The shaft of a belt-driving servo motor turns at 2,000 rpm with its rotor 1 mm from the stator. All positions count from the shoulder in the mounting flange's plane. Ahead of it is a 32 k6 end, 58 mm long, with a 10 x 8 x 45 mm key and M12 centre thread; the belt acts 73.5 mm ahead with 1,500 N, and 2,500 N at the 96 N m peak. Behind it follow a 35 mm seal lip at 1 to 8 mm, 35 mm bearings at 12 to 33 and 419 to 433, a keyed 45 mm brake hub (48 N m) at 66 to 88 with 0.5 mm shims, a keyed 40 mm rotor core at 92 to 404 with a 1 mm shim behind, a keyed 16 mm sensor wheel at 438 to 455, and a 6 mm coupling with its own set screw from 458 to 464. All must stay put axially. We need 400 a year.

I let the diameters fall from one 52 mm collar toward both ends, so each part slides over smaller steps to its own seat. The collar separates the rotor core from the brake hub. Shoulders stop the parts on one side. On the other, five circlip grooves hold the core, the brake hub, the sensor wheel and both bearings, and the centre thread holds what sits on the shaft end.

C45 is strong enough. In bending, the most stressed section is the 33 mm groove ahead of the front bearing: 1,500 N × 85.5 mm / 3,528 mm³ = 36 MPa, and 61 MPa at peak. The belt's moment bends the 40 mm core seat by about 0.06 mm between the bearings in normal running, little against a 1 mm gap.

The shaft is turned from bar and ground on its seats between centres, which keeps the seats at both ends true to each other. Held in a chuck and turned round, they could stand a few hundredths of a millimetre out of line. A bare M12 thread would give a centre only its edge to bear on, so its mouth has a 60° countersink 14 mm wide, which leaves a rim of cone 1 mm wide round the thread. The 6 mm tip has a 1.6 mm centre hole, opened by a 60° cone to 3.35 mm. The bearing journals are 0.01 mm over size and the core seat 0.03 mm, for press fits. All four keyways face the same way and are milled in one clamping, which also fixes the sensor wheel's angle to the rotor's poles.

The part in build123d (millimetres):

```python
"""Shaft, drawn along z with its front end up. The shoulder that the brief counts from is at z = 474; places called x or _X are heights on z."""

from build123d import *

PITCH = {3: 0.5, 4: 0.7, 5: 0.8, 6: 1, 8: 1.25, 12: 1.75}
LEAD_IN, SHOULDER_EDGE = 0.5, 0.3
SLIP = 0.06
BEARING_GRIP = 0.01
CORE_GRIP = 0.03
HOUSING_X, HOUSING_L = 8, 415
STACK_X = 76
STACK_L = 300
CORE_SEAT = 40
BALANCE_L = 6
CORE_SHIM = 1  # chosen in steps of 0.1, from 0.1 to 2, to fill what the hubs leave before the circlip
FRONT_X = HOUSING_X + HOUSING_L
FRONT_L = 51
JOURNAL = 35
FRONT_BEARING_W = 21
FRONT_BEARING_X = 441
REAR_BEARING_W = 14
REAR_BEARING_X = 41
BRAKE_SEAT = 45
BRAKE_HUB_X = 386
BRAKE_HUB_L = 22
SHIM_T = 0.5  # one on each side of the hub, chosen in steps of 0.1 to set the brake's air gap
COLLAR_X = BRAKE_HUB_X - SHIM_T
SHAFT_X, STUB_D, STUB_L, FEEDBACK_SEAT, JOURNAL_X, COLLAR_D = 10.5, 6, 6, 16, 36, 52
END_D, END_L, END_X, END_THREAD = 32, 58, FRONT_X + FRONT_L, 28
CENTRES = [(14, END_X + END_L, -1), (3.35, SHAFT_X, 1)]  # 60 degree cones to grind between: width, face, way in
TIP_PILOT_D, TIP_PILOT_L = 1.6, 3.5  # keeps the point of the grinder's centre clear
KEYS = {"pulley": (10, 8, 45, 5, END_D, END_X + END_L / 2),  # DIN 6885 A: width, height, length, depth, shaft, middle
        "brake": (14, 9, BRAKE_HUB_L + 7, 5.5, BRAKE_SEAT, BRAKE_HUB_X + (BRAKE_HUB_L + 7) / 2),  # the keyway runs 7 past the hub; its key, form AB, is cut square at the hub's end
        "core": (12, 8, 310, 5, CORE_SEAT, STACK_X + STACK_L / 2),
        "feedback": (5, 5, 14, 3, FEEDBACK_SEAT, 27)}
CARRIER_X = 19
CIRCLIPS = [(FEEDBACK_SEAT, 15.2, 1.1, 1, CARRIER_X, -1),
            (JOURNAL, 33, 1.6, 1.5, REAR_BEARING_X, -1),
            (BRAKE_SEAT, 42.5, 1.85, 1.75, BRAKE_HUB_X + BRAKE_HUB_L + SHIM_T, 1),
            (JOURNAL, 33, 1.6, 1.5, FRONT_BEARING_X + FRONT_BEARING_W, 1),
            (CORE_SEAT, 37.5, 1.85, 1.75, STACK_X - BALANCE_L - CORE_SHIM, -1)]
CUT = Mode.SUBTRACT


def chamfered(outline):
    """Corners (diameter, z) of a turned outline; a third number chamfers that corner."""
    corners, points = [Vector(p[0] / 2, p[1]) for p in outline], []
    for i, p in enumerate(outline):
        here, beside = corners[i], (corners[i - 1], corners[(i + 1) % len(outline)])
        points += [here + (other - here).normalized() * p[2] for other in beside] if len(p) > 2 else [here]
    return [(2 * p.X, p.Y) for p in points]


def turned(outline, mode=Mode.ADD):
    with BuildSketch(Plane.XZ) as section:
        with BuildLine():
            Polyline([(d / 2, z) for d, z in chamfered(outline)], close=True)
        make_face()
    revolve(section.sketch, Axis.Z, mode=mode)


def ring(outside, inside, z0, z1, edge=0, mode=Mode.ADD):
    corners = [(inside, z0), (outside, z0), (outside, z1), (inside, z1)]
    turned([(d, z, edge) if edge and d else (d, z) for d, z in corners], mode)


def holes(points, d, start, end, plane=Plane.XY, mode=CUT):
    with BuildSketch(plane.offset(start)) as circles:
        with Locations(*points):
            Circle(d / 2)
    extrude(circles.sketch, amount=end - start, mode=mode)


def tapped(points, d, start, end, plane=Plane.XY):
    """Blind threads, drilled three pitches deeper."""
    holes(points, d, start, end, plane)
    holes(points, round(d - PITCH[d], 1), start, end + 3 * PITCH[d] * (1 if end > start else -1), plane)


TOP = Plane(origin=(0, 0, 0), x_dir=(0, 0, 1), z_dir=(0, 1, 0))  # a round piece seen from above: along the shaft, then across


def shaft_outline():
    """From the rear tip to the front tip, as (diameter, x)."""
    journal, core, brake, end = JOURNAL + BEARING_GRIP, CORE_SEAT + CORE_GRIP, BRAKE_SEAT - SLIP / 2, END_D + BEARING_GRIP
    stub, seat = STUB_D - SLIP / 2, FEEDBACK_SEAT - SLIP / 2
    shoulder, collar = REAR_BEARING_X + REAR_BEARING_W, STACK_X + STACK_L + BALANCE_L
    return [(0, SHAFT_X), (stub, SHAFT_X, LEAD_IN), (stub, SHAFT_X + STUB_L), (seat, SHAFT_X + STUB_L, 0.3), (seat, JOURNAL_X),
            (journal, JOURNAL_X, 1), (journal, shoulder), (core, shoulder, LEAD_IN), (core, collar), (COLLAR_D, collar, LEAD_IN),
            (COLLAR_D, COLLAR_X, LEAD_IN), (brake, COLLAR_X), (brake, FRONT_BEARING_X, LEAD_IN), (journal, FRONT_BEARING_X),
            (journal, END_X, SHOULDER_EDGE), (end, END_X), (end, END_X + END_L, 1), (0, END_X + END_L)]


with BuildPart() as shaft:
    turned(shaft_outline())
    for d, root, width, _, face, side in CIRCLIPS:
        ring(d + 1, root, face, face + side * width, mode=CUT)
    for width, _, length, depth, d, middle in KEYS.values():
        with BuildSketch(TOP.offset(d / 2 - depth)):
            with Locations((middle, 0)):
                SlotOverall(length, width)
        extrude(amount=depth + 1, mode=CUT)
    tapped([(0, 0)], 12, END_X + END_L, END_X + END_L - END_THREAD)
    holes([(0, 0)], TIP_PILOT_D, SHAFT_X, SHAFT_X + TIP_PILOT_L)
    for width, face, way in CENTRES:
        turned([(0, face), (width, face), (0, face + way * width * 3 ** 0.5 / 2)], CUT)

result = shaft.part
```
